Electrical pods run along both sides of a camera dolly. Each pod needs a closing wall at either end, which also carries a lifting handle. Measure y outward from the dolly's centre line and z up from the studio floor.

- Dolly frame at y 150: M5 screws come through it at z 100 and 265.
- Floor plate's top at z 70.
- Pod's long side: outer face at y 262, 8 mm thick, butting against the wall's inner face, with M4 threads at y 258, z 100 and 240.
- Lid: its underside rises inward at 30° from y 262, z 272; M4 screws 30 and 105 mm up the slope.
- Handle: M5 threads at (189.5, 299) and (236.5, 211).

Each handle lifts up to 200 N. The same wall should serve all four places. We need 48 a year, for dry, dusty studios.

This wall is a flat four-sided plate with a 30° top, so laser cutting gives the whole outline. I use 10 mm 6061-T6. The frame's M5 screws enter its inner edge and the lid's M4 screws its sloping edge. At 10 mm they have 2.5 and 3 mm of metal on each side.

The handle and the pod's long side are screwed through the face, with plain clearance holes. The handle's 200 N goes straight into the plate and on through the two M5 threads at the frame.

All face holes run straight through and all edge threads lie on the mid-plane. The piece therefore has no inside or outside, and one drawing covers all four places. The edge holes are drilled in a jig, because a laser can't reach them.

The model, in CadQuery:

```python
"""Pod end, drawn flat: x runs outward from the dolly's centre line (the brief's y), y up from the studio floor (the brief's z)."""

import math
import cadquery as cq

FLOOR_Z = 60
FLOOR_T = 10
POD_Y, POD_TOP, POD_SLOPE, POD_END_T, POD_SIDE_T, LID_T = 262, 272, 30, 10, 8, 3
FRAME_Y = 150
FRAME_T = 12
HANDLE_SPAN = 100
HANDLE_LEAN = 28
HANDLE_Y = 213
HANDLE_Z = 255
FLOOR_TOP = FLOOR_Z + FLOOR_T
PITCH = {3: 0.5, 4: 0.7, 5: 0.8, 6: 1, 8: 1.25, 10: 1.5, 12: 1.75}
TAP_DRILL = {3: 2.5, 4: 3.3, 5: 4.2, 6: 5, 8: 6.8, 10: 8.5, 12: 10.2}
CLEARANCE = {3: 3.4, 4: 4.5, 5: 5.5, 6: 6.6, 8: 9, 10: 11, 12: 13}


def sin(degrees):
    return math.sin(math.radians(degrees))


def cos(degrees):
    return math.cos(math.radians(degrees))


def threads(part, plane, places, m, length, grip):
    """Blind tapped holes, drilled two pitches deeper."""
    depth = math.ceil(length - grip + 1.5 * PITCH[m])
    return (
        part.copyWorkplane(cq.Workplane(plane))
        .pushPoints(places)
        .cboreHole(TAP_DRILL[m], m, depth, depth + math.ceil(2 * PITCH[m]))
    )


SIDES = (-1, 1)
LID_L = (POD_Y - FRAME_Y) / cos(POD_SLOPE)
FRAME_EDGE = cq.Plane(origin=(FRAME_Y, 0, POD_END_T / 2), xDir=(0, 1, 0), normal=(-1, 0, 0))
LID_EDGE = cq.Plane(
    origin=(POD_Y, POD_TOP, POD_END_T / 2),
    xDir=(-cos(POD_SLOPE), sin(POD_SLOPE), 0),
    normal=(sin(POD_SLOPE), cos(POD_SLOPE), 0),
)
POD_END_SCREWS = [(z, 0) for z in (100, 265)]
POD_SIDE_SCREWS = [(POD_Y - POD_SIDE_T / 2, z) for z in (100, 240)]
LID_SCREWS = [(y, 0) for y in (30, 105)]
HANDLE_SCREWS = [
    (HANDLE_Y - a * HANDLE_SPAN / 2 * sin(HANDLE_LEAN), HANDLE_Z + a * HANDLE_SPAN / 2 * cos(HANDLE_LEAN))
    for a in SIDES
]

plate = (
    cq.Workplane("XY")
    .polyline([
        (FRAME_Y, FLOOR_TOP),
        (POD_Y, FLOOR_TOP),
        (POD_Y, POD_TOP),
        (FRAME_Y, POD_TOP + LID_L * sin(POD_SLOPE)),
    ])
    .close()
    .pushPoints(POD_SIDE_SCREWS)
    .circle(CLEARANCE[4] / 2)
    .pushPoints(HANDLE_SCREWS)
    .circle(CLEARANCE[5] / 2)
    .extrude(POD_END_T)
)
plate = threads(plate, FRAME_EDGE, POD_END_SCREWS, m=5, length=25, grip=FRAME_T)
plate = threads(plate, LID_EDGE, LID_SCREWS, m=4, length=12, grip=LID_T)

result = plate
```
